A small axle has to return the safety shutter of a mains socket, in warm, dry air close to live parts. It turns 39° each time a plug goes in. Make it for 200,000 sockets a year.

Heights are from the top of the fixed post below, which has a hole narrowing from 3.1 to 2.8, 14 deep. The shutter's bridge lies from 0.7 to 2.9 and has a 4.1 × 3.76 opening; it must be driven in rotation, yet free to tip 4° about the opening's short direction.

A torsion spring surrounds the axle from 3.2 to 5.6, with a bore of 6.3. Its lower leg, 0.5 wire, runs at height 3.5 and 3.4 beside the axis, to 7.5 out. The axle must take that leg's push, at up to 10 N·mm, and keep the coils from climbing. An earthed metal strip starts at 7.0, with a 4.6 hole; the socket floor above it, from 7.8 to 9.8, has a 4.5 hole. Nothing may stand above the floor.

From bottom to top the axle is a stack of plain shapes, each for one neighbour. A 2.7 pin with a pointed end turns in the post. A 3.6 square drives the shutter: it has 0.08 a side in the opening's short direction, and 0.25 in the long one, so the shutter can tip.

Above it, a 5.8 hub centres the spring. A collar from 5.7 to 6.8 keeps the coils down and stays 0.2 below the earthed strip. From the collar a 2 mm peg hangs beside the spring's leg, 6 out. At 10 N·mm it takes 10 / 6 = 1.7 N. A 4.2 journal runs in the floor's hole and ends 0.3 below its surface.

The material is PBT-GF30 V0, moulded: stiff, stable when warm and flame retardant. The mould parts at the collar's top. A 2.4 hole from above cores the hub, so it does not sink or pull out of round.

The model, in CadQuery:

```python
"""Shutter axle. Its square turns the shutter and lets it rock; its collar keeps the spring on the hub.

z = 0 is the foot of the square, 0.7 above the top of the fixed post; +z points to the socket's floor.
"""

import math

import cadquery as cq

FLANGE_T = 2
RECESS_H = 17.5
AXLE_HOLE = 4.5
CUP_FLOOR = 2
RECESS_Z = FLANGE_T - RECESS_H
UNDER_Z = RECESS_Z - CUP_FLOOR
EARTH_T = 0.8
SHUTTER_Z = UNDER_Z - EARTH_T - 6.3
HUB_R, HUB_Z, COLLAR_Z, SQUARE, AXLE_PIN = 2.9, 2.45, (5, 6.1), 3.6, 2.7  # the shutter's axle
WIRE_D = 0.5
COIL_R = 3.4
SPRING_PEG = (6, 2)


def pin(x, y, d, z0, z1):
    return cq.Workplane("XY", origin=(x, y, z0)).circle(d / 2).extrude(z1 - z0)


def pointed_pin(d, root, base, tip):
    """A pin with a lead-in: a cone that narrows from d across at its base, 35 degrees a side."""
    tip_r = d / 2 - 0.7 * abs(tip - base)
    return (
        cq.Workplane("XZ")
        .polyline([(0, root), (d / 2, root), (d / 2, base), (tip_r, tip), (0, tip)])
        .close()
        .revolve(360, (0, 0, 0), (0, 1, 0))
    )


PEG_AT = (COIL_R + (WIRE_D + SPRING_PEG[1]) / 2, SPRING_PEG[0])

collar_t = COLLAR_Z[1] - COLLAR_Z[0]
arm_w = SPRING_PEG[1] + 0.6
arm = (
    cq.Workplane("XY", origin=(PEG_AT[0] / 2, PEG_AT[1] / 2, COLLAR_Z[0]))
    .slot2D(math.hypot(*PEG_AT) + arm_w, arm_w, math.degrees(math.atan2(PEG_AT[1], PEG_AT[0])))
    .extrude(collar_t)
)

result = (
    cq.Workplane("XY", origin=(0, 0, COLLAR_Z[0]))
    .circle(COIL_R + 0.6)
    .extrude(collar_t)
    .union(arm)
    .union(pin(*PEG_AT, SPRING_PEG[1], COLLAR_Z[0], HUB_Z - 0.4))
    .union(pin(0, 0, 2 * HUB_R, COLLAR_Z[0], HUB_Z))
    .union(cq.Workplane("XY").rect(SQUARE, SQUARE).extrude(HUB_Z))
    .union(pointed_pin(AXLE_PIN, 0, -4, -5.2))
    .union(pin(0, 0, AXLE_HOLE - 0.3, COLLAR_Z[1], RECESS_Z - 0.3 - SHUTTER_Z))
    .cut(pin(0, 0, 2.4, HUB_Z + 1, RECESS_Z - SHUTTER_Z))
)
```
